- 300 a year, for a robot's elbow: centres a servo over a reducer and keeps the reducer's grease out of the motor.
- Datum: the motor's mounting face, z toward the reducer.
- Motor: frame 80 mm square; pilot 70 mm, 3 high; four M6 screws on a 90 mm circle.
- Arm: face at z 8, with a 60 mm bore 18 deep; four M6 threads on the 90 mm circle at 45°, and two M4 threads on the same circle at ±90°.
- A 30 mm rotating sleeve passes through; its lip seal is 30 × 42 × 7.
- The joint in the 60 mm bore must hold grease.
- It has to stay in place, sealed, while the motor is changed.
- Motor torque: 7 N m at peak.

Motor, seal and arm bore share one axis, so this is a turned ring. The load is small, and 6061 is quick to cut; indoors it can stay bare.

The motor's pilot is larger than the arm's bore, so the two centrings sit one behind the other: a 70 mm recess, 3.5 deep, in an 8 mm flange, then a 60 mm spigot 12 long. That leaves a 4.5 mm web between them. The spigot holds the lip seal in its end, and an O-ring groove 1.6 deep and 2.8 wide round its outside. The through bore is 34, which clears the sleeve by 2 mm.

The motor's M6 screws pass through the flange into the arm. Two M4 screws of its own hold it when those are out, so a motor change leaves lip seal and O-ring in place.

The model, in build123d:

```python
"""Elbow flange."""

from math import cos, hypot, radians, sin, tan
from typing import NamedTuple
from build123d import *

FIT = 0.03  # a pilot is so much under its bore, which is gauged to ISO 286 H7
LEAD = 0.5  # lead-in chamfer
PITCH = {3: 0.5, 4: 0.7, 5: 0.8, 6: 1, 8: 1.25, 10: 1.5, 12: 1.75, 36: 1.5}  # coarse, but for M36x1.5
TAP_DRILL = {3: 2.5, 4: 3.3, 5: 4.2, 6: 5, 8: 6.8, 10: 8.5, 12: 10.2, 36: 34.5}
CLEARANCE = {3: 3.4, 4: 4.5, 5: 5.5, 6: 6.6, 8: 9, 10: 11, 16: 18}
COUNTERBORE = {5: 9.5, 6: 11, 8: 15, 10: 17.5}
DRILL_POINT = 140
UP = (0, 0, 1)
DOWN = (0, 0, -1)


class Motor(NamedTuple):
    frame: float
    length: float
    flange: float
    pilot: float
    pilot_h: float
    circle: float
    screw: int
    shaft: int
    shaft_l: float


class Drive(NamedTuple):
    """A hat-type strain-wave unit and its input: origin on the flexspline's face, the output toward +z."""
    motor: Motor
    ring_d: float
    ring_h: float
    ring_circle: float
    ring_screw: int
    ring_count: int
    out_d: float
    height: float
    out_circle: float
    out_screw: int
    out_count: int
    cup_d: float
    wave_z: float
    wave_web: float
    wave_circle: float
    wave_screw: int
    floor: float
    floor_bore: float
    flange_d: float
    flange_t: float
    seal: tuple
    collar_d: float
    pilot_d: float
    orings: tuple


ELBOW_MOTOR = Motor(80, 120, 8, 70, 3, 90, 6, 19, 35)
ELBOW = Drive(ELBOW_MOTOR, 142, 27, 132, 5, 12, 120, 34, 100, 5, 16, 80, 16, 5, 38, 4, 18, 60, 106, 8, (30, 42, 7), 46, 30, (112, 85, 56))
ORING_GROOVE = (2.8, 1.6)
FLANGE_SPIGOT = 12


def polar(r, angle):
    return r * cos(radians(angle)), r * sin(radians(angle))


def circle(d, count, start=0, x=0):
    return [(x + polar(d / 2, start + 360 * k / count)[0], polar(d / 2, start + 360 * k / count)[1]) for k in range(count)]


def pair(x, y):
    return [(x, -y), (x, y)]


class Holes(NamedTuple):
    """Like holes. kind: drilled, reamed or tapped; at: their mouths; out: the way out of them; sink: a counterbore; cone: a countersink."""
    kind: str
    d: float
    at: list
    out: tuple
    depth: float
    through: bool = False
    sink: tuple = (0, 0)
    cone: float = 0

    def places(self, lift=0):
        return [Plane(p, z_dir=self.out).location * Pos(0, 0, lift - self.sink[1]) for p in self.at]


def level(points, z):
    return [(x, y, z) for x, y in points]


def clear(size, points, z, out, depth, sunk=0):
    return Holes("drilled", CLEARANCE[size], level(points, z), out, depth, True, (COUNTERBORE[size], sunk) if sunk else (0, 0))


def pilot_of(h):
    """The drill that goes first, and how deep its full diameter reaches."""
    if h.kind == "tapped":
        return TAP_DRILL[h.d], h.depth + 3 * PITCH[h.d]
    return (h.d - 0.2, h.depth + 1) if h.kind == "reamed" else (h.d, h.depth)


def drill(*groups):
    for h in groups:
        r, (d, deep) = h.d / 2, pilot_of(h)
        mouth = [(h.sink[0] / 2, 0), (h.sink[0] / 2, -h.sink[1]), (r, -h.sink[1])] if h.sink[1] else [(h.cone / 2, 0), (r, r - h.cone / 2)] if h.cone else [(r, 0)]
        point = [(d / 2, -h.depth), (d / 2, -deep)] if deep > h.depth else []
        end = [(0, -h.depth)] if h.through else [*point, (0, -deep - d / 2 / tan(radians(DRILL_POINT / 2)))]
        with BuildPart(mode=Mode.PRIVATE) as bit:
            turn([(0, 1), (mouth[0][0], 1), *mouth, (r, -h.depth), *end])
        with Locations(*[Plane(p, z_dir=h.out).location for p in h.at]):
            add(bit.part, mode=Mode.SUBTRACT)


def motor_points(m, x=0):
    return circle(m.circle, 4, 45, x)


def flange_points(m, x=0):
    return pair(x, m.circle / 2)


def flange_holes(j):
    """The motor's screws pass through; two of its own clock the flange, and keep it in place while a motor is changed."""
    return [clear(j.motor.screw, motor_points(j.motor), j.flange_t, UP, j.flange_t), clear(4, flange_points(j.motor), 0, DOWN, j.flange_t)]


def broken(profile):
    """The corners of a profile, with each (r, z, chamfer) cut off."""
    out = []
    for k, (r, z, *c) in enumerate(profile):
        for n in (profile[k - 1], profile[(k + 1) % len(profile)]) if c else [None]:
            share = c[0] / hypot(n[0] - r, n[1] - z) if c else 0
            out.append((r + (n[0] - r) * share, z + (n[1] - z) * share) if c else (r, z))
    return out


def turn(profile, mode=Mode.ADD):
    with BuildSketch(Plane.XZ, mode=Mode.PRIVATE) as section:
        Polygon(*broken(profile), align=None)
    revolve(section.sketch, Axis.Z, mode=mode)


def ring(bore, d, z0, z1, edge=None):
    c = (edge,) if edge else ()
    return [(bore / 2, z0, *c), (d / 2, z0, *c), (d / 2, z1, *c), (bore / 2, z1, *c)]


def flange_profile(j):
    """Origin on the motor's face."""
    top, spigot, bore, recess = j.flange_t + FLANGE_SPIGOT, (j.floor_bore - FIT) / 2, j.seal[0] / 2 + 2, j.motor.pilot_h + 0.5
    return [(j.motor.pilot / 2, 0, LEAD), (j.flange_d / 2, 0, LEAD), (j.flange_d / 2, j.flange_t, LEAD), (spigot, j.flange_t), (spigot, top, LEAD), (j.seal[1] / 2, top, LEAD), (j.seal[1] / 2, top - j.seal[2]), (bore, top - j.seal[2]), (bore, recess), (j.motor.pilot / 2, recess)]


def flange_groove(j):
    """For the O-ring on the spigot: the diameter of its floor, and its two sides."""
    (width, depth), middle = ORING_GROOVE, j.flange_t + FLANGE_SPIGOT / 2
    return j.floor_bore - 2 * depth, middle - width / 2, middle + width / 2


j = ELBOW

floor, z0, z1 = flange_groove(j)
with BuildPart() as part:
    turn(flange_profile(j))
    turn(ring(floor, j.floor_bore, z0, z1), Mode.SUBTRACT)
    drill(*flange_holes(j))

result = part.part
```
